Behind each connector panel of the stage are bare solder cups, some of them at 80 V. The hood shuts them in, and also clamps the three 4 mm lines where they leave.

Datum, mm: centre of the four fixing posts, z 0 on the tray's top.

- Posts: M3 threads, 4.2 across, 5.3 high, at (±19, ±50).
- Panel: inner face at x -32.3, 108 long, 23.3 high, with an inside bend radius of 2.7 at its foot.
- Connectors reach 7.3 behind it at y ±28, up to z 19.7.
- Earth lugs, 6 across, at (16, -24) on one panel and (16, 24) on the other.
- On one panel the lines leave toward -y at x -12.5, -3 and 9.5. On the other they leave toward +y at x 12.5, 3 and -9.5.
- Keep below x 24; other parts stand or pass there.

The clamp takes the cables' pull, so that the solder joints don't. Cleanroom. 80 a year for both panels.

Cover and cable clamp are one piece here, so the same four screws close the panel and grip the lines. It is milled from 6061-T6 flat bar and anodised.

- **Shell:** open toward the panel and the tray. The roof and back wall are 2.5 mm thick. That leaves 20.8 mm inside, 1.1 mm above the connectors, with the top level with the panel's.
- **End walls:** 8 mm thick, because each holds two screws and the 5 mm counterbores that swallow the posts.
- **Grooves:** 4 mm wide and 3.8 mm deep, so each 4 mm line is squeezed 5 % against the tray. Both end walls have them, each set in its own order, so one hood fits either panel.
- **Step:** 3 x 3 mm off the lower front edge clears the panel's 2.7 mm bend and lets the hood close up to the sheet.
- **Back:** it ends at x 23, 1 mm inside the limit.

CAD program (CadQuery, mm):

```python
"""Hood."""

import cadquery as cq

TRAY_T = 2.66
POCKET_R = 7
LANES = ((-37.5, 7), (-28, 6), (-15.5, 5.5))
CLAMP_X = -25
LINE_D, LINE_GRIP = 4, 3.8  # both cables and the tube; at each clamp a groove squeezes them 5 %
PANEL_OUT = 35
PANEL_L = 108
PANEL_H = 26
HOOD_FRONT, HOOD_BACK, HOOD_H = TRAY_T - PANEL_OUT, 23, PANEL_H - TRAY_T
HOOD_WALL, HOOD_END, HOOD_SCREW_X, HOOD_STEP = 2.5, 8, 19, 3
CLEAR = {3: 3.4, 4: 4.5, 5: 5.5, 6: 6.6}


def jaw():
    """Three grooves, in line with the lanes, in which the cables and the tube are squeezed."""
    return (
        cq.Workplane("XZ")
        .pushPoints([(x - CLAMP_X, 0) for x, _ in LANES])
        .slot2D(2 * LINE_GRIP, LINE_D, 90)
        .extrude(PANEL_L)
    )


width, from_front = HOOD_BACK - HOOD_FRONT, (False, True, False)
front = cq.Workplane("XY", origin=(HOOD_FRONT, 0, 0))

hood = front.box(width, PANEL_L, HOOD_H, centered=from_front)
hood = hood.cut(front.box(HOOD_STEP, PANEL_L, HOOD_STEP, centered=from_front))  # clears the panel's bend

pocket = (
    front.box(2 * (width - HOOD_WALL), PANEL_L - 2 * HOOD_END, HOOD_H - HOOD_WALL, centered=(True, True, False))
    .edges("|Z")
    .fillet(POCKET_R)
)
hood = hood.cut(pocket)

for turn in (0, 180):  # one panel's lines leave by the end wall at -y, the other's by that at +y
    hood = hood.cut(jaw().rotate((0, 0, 0), (0, 0, 1), turn))

# holes for the screws, which go in from the top; the counterbores below take the posts
underside = cq.Workplane(cq.Plane(origin=(0, 0, 0), xDir=(1, 0, 0), normal=(0, 0, -1)))
hood = (
    hood.copyWorkplane(underside)
    .rarray(2 * HOOD_SCREW_X, PANEL_L - HOOD_END, 2, 2)
    .cboreHole(CLEAR[3], 5, 6)
)

result = hood
```
